We need the finger screw that locks the slider of a six-inch dial caliper. Measure from the back of a thin bronze strip lying on the beam's edge: the screw's end presses on that strip. The slider's steel rail, tapped M3 x 0.5 right through, runs from 0.3 to 3.85 mm out from it.

Fingers give about 50 N mm, and the slider must then hold 20 N along the beam. The strip and the opposite rail both rub, with friction of about 0.15. A careless thumb may push the head sideways with 50 N.

The caliper lies on its back on the bench, and that back is 3.0 mm from the screw's axis, so nothing may stand out further. Hands are oily and sweaty. Quantity: 30,000 a year.

Finger torque of 50 N mm on an M3 thread gives 50 / (0.2 x 3) = 83 N, and two rubbing faces hold 25 N, which covers the 20 N. The head is 5.8 mm across, just inside the 6.0 mm that the back allows, and has 16 flutes for grip.

The shank is 7.3 mm long. With the screw tight, the head is still 3.45 mm clear of the rail, so it can't bottom before it clamps, and fingers get behind it. That costs bending: 50 N at mid-head acts 5.85 mm from the rail, and 293 N mm on a 2.39 mm thread root is about 220 MPa. Half-hard C360 brass stands that.

I turn it from fluted bar, so the grip needs no knurling, and nickel-plate it against sweat. A neck 2.34 mm thick and 1.3 mm long under the head lets the threading tool run out. The head's underside is coned, and the tip has a 0.3 mm chamfer to start the thread.

The model, in CadQuery:

```python
"""Slide lock screw."""

import cadquery as cq

KNOB_D = 5.8
KNOB_NECK = 0.8
KNOB_CHAMFER = 0.4
FLUTES = (16, 0.35)
SLIDE_LOCK = (7.3, 4.8, 0)
LOCK_M = 3
LOCK_RELIEF = (0.33, 1.3)
LOCK_CHAMFER = 0.3


def flutes(d, count, deep, height):
    """The grooves of the fluted bar."""
    return (
        cq.Workplane("XY")
        .polarArray(d / 2, 180 / count, 360, count)
        .polygon(4, 2 * deep)
        .extrude(height)
    )


def lock_screw(m, length, head, collar):
    """Its origin is under the head; the shank points to -z."""
    r = KNOB_D / 2
    knob = (
        cq.Workplane("XZ")
        .polyline(
            [
                (0, collar),
                (r - KNOB_NECK, collar),
                (r, collar + KNOB_NECK),
                (r, head - KNOB_CHAMFER),
                (r - KNOB_CHAMFER, head),
                (0, head),
            ]
        )
        .close()
        .revolve(360, (0, 0, 0), (0, 1, 0))
    )
    core = cq.Workplane("XY").circle(r - KNOB_NECK).extrude(head)
    shank = (
        cq.Workplane("XY", origin=(0, 0, -length))
        .circle(m / 2)
        .extrude(length - LOCK_RELIEF[1])
        .faces("<Z")
        .chamfer(LOCK_CHAMFER)
        .faces(">Z")
        .workplane()
        .circle(m / 2 - LOCK_RELIEF[0])
        .extrude(LOCK_RELIEF[1])
    )
    return knob.union(core).cut(flutes(KNOB_D, *FLUTES, head)).union(shank)


result = lock_screw(LOCK_M, *SLIDE_LOCK)
```
